An oil-filled spur gearbox on a tractor's drive wheel needs its open side closed, and the cover must also hold one end of the layshaft. From the axle's centre, the layshaft lies 97 mm above; its 6204 bearing (47 × 14) stands wholly proud of the case's face, needs 0.3 mm of end float, and takes 1.6 kN at peak. The case's rim is 99 in radius round the axle and 134 round the layshaft, joined by tangents, with a flat top 298 up and 180 wide. The steering turntable is screwed down on that top, and reaches 4 past the case's face. Its ten M6 threads lie at ±50, −77; ±96, 3; ±125, 97; ±95, 183 and ±45, 238. Two 8 mm locating pins, one of them relieved, stand at ±72, 213. Oil stands 23 above the axle, and must be drained, checked and vented through M10 plugs. Liquid gasket seals the joint. Production is 60 a year.

The bearing sets the thickness. It needs a seat 14.3 mm deep, and a 40 mm relief goes 1.2 mm deeper so that only the outer ring can touch. In 20 mm plate that leaves 4.5 mm of closed wall behind, and oil stays in without a separate cap.

I take aluminium 6061-T6, cut to the rim's outline. At peak the bearing presses on its seat with only 1,600 / (47 × 14) = 2.4 MPa. Seat and pin holes are then machined in one set-up, because together they place the layshaft. The pin holes have 0.02 mm of play, so the cover lifts off and returns to the same place.

Ten 6.6 mm holes clamp it all round. Three M10 threads serve the oil: the drain 79 below the axle, the level plug 23 above it, and the breather 153 above, well clear of the oil.

Only at its flat top does the cover leave the rim's outline: it lies 0.5 mm lower than the case's, at 297.5 above the axle. A level top would leave no gap under the 4 mm of turntable that overhang it, and a cover that stood even slightly proud would hold the turntable off its seat.

CAD program (build123d, mm):

```python
"""Case cover. y is the height above the floor, with the axle's centre at y = 127; the face at z = 0 meets the case."""

import math
from build123d import *

wheel_d = 254
gear_module = 2
lay_teeth = 17
axle_teeth = 80
case_cover_thick = 20
case_top = 425
case_radii = (99, 134)
case_top_half = 90
table_gap = 0.5  # between the cover's top and the turntable, which overhangs it
lay_bearing = (20, 47, 14)
case_screws = [(side * y, z) for side in (-1, 1) for y, z in ((50, 50), (96, 130), (125, 224), (95, 310), (45, 365))]
case_dowels = [(-72, 340), (72, 340)]
drain_at, level_at, breather_at = (0, 48), (60, 150), (60, 280)  # the oil's drain, level plug and breather
dowel_d = 8
seat_play = 0.02
end_float = 0.3
dowel_play = 0.02  # in the piece that lifts off its dowels
lead_in = 0.8
clearance = {3: 3.4, 4: 4.5, 5: 5.5, 6: 6.6, 8: 9, 10: 11, 12: 13.5, 16: 17.5}
axle_z = wheel_d / 2
lay_z = axle_z + gear_module * (lay_teeth + axle_teeth) / 2
UNDER = (Align.CENTER, Align.CENTER, Align.MAX)
CUT = Mode.SUBTRACT


def holes(points, d):
    """Round holes in the open sketch."""
    with Locations(*points):
        Circle(d / 2, mode=CUT)


def sunk(d, depth):
    """A flat-bottomed hole below each location."""
    Cylinder(d / 2, depth, align=UNDER, mode=CUT)


def bearing_seat(size, deeper=0):
    sunk(size[1] + seat_play, size[2] + deeper)
    Cone(size[1] / 2 - lead_in, size[1] / 2 + lead_in, 2 * lead_in, align=UNDER, mode=CUT)


def case_outline():
    """Two circles round the wheels, joined by tangents, and a flat top."""
    small, large = case_radii
    lean = math.asin((large - small) / (lay_z - axle_z))
    rise = math.atan2(case_top - lay_z, case_top_half) - math.acos(large / math.hypot(case_top - lay_z, case_top_half))
    low = (small * math.cos(lean), axle_z - small * math.sin(lean))
    middle = (large * math.cos(lean), lay_z - large * math.sin(lean))
    high = (large * math.cos(rise), lay_z + large * math.sin(rise))
    with BuildSketch() as sketch:
        with BuildLine():
            RadiusArc((0, axle_z - small), low, -small)
            Line(low, middle)
            RadiusArc(middle, high, -large)
            Polyline(high, (case_top_half, case_top), (0, case_top))
            mirror(about=Plane.YZ)
        make_face()
    return sketch.sketch


bearing_relief = (40, 1.5)

with BuildPart() as cover:
    with BuildSketch():
        add(case_outline())
        with Locations((0, case_top)):
            Rectangle(2 * case_radii[1], 2 * table_gap, mode=CUT)  # keeps the cover clear of the turntable
        holes(case_screws, clearance[6])
        holes(case_dowels, dowel_d + dowel_play)
        holes([drain_at, level_at, breather_at], 10)  # M10
    extrude(amount=case_cover_thick)
    with Locations(Pos(0, lay_z, 0) * Rot(180, 0, 0)):
        bearing_seat(lay_bearing, end_float)
        sunk(bearing_relief[0], lay_bearing[2] + bearing_relief[1])

result = cover.part
```
